At one end of a robot vacuum's roller, this piece passes the drive from a gear to the core. With the core's end face as zero and outward positive, the core is 22 mm across with a 7.92 mm square bore, and open slots for its bristle strips run out at that face. A 2 mm felt washer, 7.7 mm bore, fills the gap from 2 to 4 mm, and the gear's 5.5 mm square socket opens at 5 mm with a 0.4 mm lead-in. The roller runs at 1,200 rpm with up to 0.21 N m at a jam, and the owner must be able to tilt it 8° in the socket to pull it out for cleaning. It lives among dust and hair; 60,000 a year.

I mould it in acetal, which slides easily in and out of the socket and wears little.

Inward, a square plug 8 mm long and 7.96 mm across presses into the core. It is hollow, so its walls are under 2 mm at the flats. A flange, 22 mm across and 2 mm thick, covers the slots and keeps the strips in. Next comes an 8 mm round neck, which the felt grips and turns with, ending 0.7 mm short of the socket.

The driving square is 5.24 mm, loose enough to find the socket by feel. It enters by 4 mm. The first half is straight and carries the torque; the outer half tapers by 12°, more than the 8° of tilt, so the tip does not wedge as the roller swings out. At a jam, the twist gives 210 / (0.208 × 5.24³) ≈ 7 MPa, so the square can stay this small. A thin core hole keeps it from sinking.

CAD program (build123d, mm):

```python
"""Roller drive end."""

import math
from build123d import *

WALL = 2
DRAFT = 1
FINE_DRAFT = 0.6
LEAD_IN = 0.4  # chamfer of a spigot, unless another is given


def polar(r, angle, at=(0, 0)):
    return at[0] + r * math.cos(math.radians(angle)), at[1] + r * math.sin(math.radians(angle))


ROLLER_LONG = 148
ROLLER_SQUARE, SQUARE_DEEP, ROLLER_TILT = 5.5, 4, 8  # the socket's; the drive end's outer half tapers, so that the roller tilts out
ROLLER_FLANGE, ROLLER_NECK = 22, 8
SOCKET_END = -1
TUNNEL_HALF = 78
CORE_CORNER = 5.6


def discs(d, points=((0, 0),)):
    with BuildSketch() as sketch:
        with Locations(*points):
            Circle(d / 2)
    return sketch.sketch


def polygon(points, r=0):
    area = sum(a[0] * b[1] - a[1] * b[0] for a, b in zip(points, [*points[1:], points[0]]))
    with BuildSketch() as sketch:
        Polygon(*(points if area > 0 else points[::-1]), align=None)
        if r:
            fillet(sketch.vertices(), r)
    return sketch.sketch


def rect(x0, x1, y0, y1, r=0):
    return polygon([(x0, y0), (x1, y0), (x1, y1), (x0, y1)], r)


def plate(w, h, at=(0, 0), r=0):
    return rect(at[0] - w / 2, at[0] + w / 2, at[1] - h / 2, at[1] + h / 2, r)


def prism(sketches, z0, z1, draft=0):
    """Solids of the sketch's size at z0 that narrow toward z1 by the draft angle."""
    solids = []
    for face in (f for s in (sketches if isinstance(sketches, list) else [sketches]) for f in s.faces()):
        solid = Solid.extrude(Pos(Z=z0) * face, (0, 0, z1 - z0))
        if draft:
            sides = [f for f in solid.faces() if abs(f.normal_at().Z) < 0.1]
            solid = solid.draft(sides, Plane((0, 0, z0), z_dir=(0, 0, z1 - z0)), draft)
        solids.append(solid)
    return solids


def pad(sketch, z0, z1, draft=0, on=Location()):
    add([on * s for s in prism(sketch, z0, z1, draft)])


def pocket(sketch, z0, z1, draft=0, on=Location()):
    add([on * s for s in prism(sketch, z0, z1, draft)], mode=Mode.SUBTRACT)


def spigot(sketch, root, tip, draft=FINE_DRAFT, edge=LEAD_IN):
    """A pad with a chamfered tip."""
    add([s.chamfer(edge, None, s.edges().group_by(Axis.Z)[-1 if tip > root else 0]) for s in prism(sketch, root, tip, draft)])


def core_bore(grow=0):
    return [polar(CORE_CORNER + grow, a) for a in range(45, 360, 90)]


def roller_end():
    """Flange on z = 0 with a square plug below it."""
    pad(discs(ROLLER_FLANGE), 0, WALL)
    spigot(polygon(core_bore(0.03)), 0, -8, 0, 0.6)
    pocket(discs(4.6), -8, 0, DRAFT)


mouth, square = TUNNEL_HALF + WALL + SOCKET_END - ROLLER_LONG / 2, plate(ROLLER_SQUARE - 0.26, ROLLER_SQUARE - 0.26, r=0.7)
with BuildPart() as end:
    roller_end()
    pad(discs(ROLLER_NECK), WALL, mouth - 0.7)
    pad(square, mouth - 0.7, mouth + SQUARE_DEEP / 2)
    pad(square, mouth + SQUARE_DEEP / 2, mouth + SQUARE_DEEP, ROLLER_TILT + 4)
    pocket(discs(2.4), 0, mouth + 2, DRAFT)

result = end.part
```
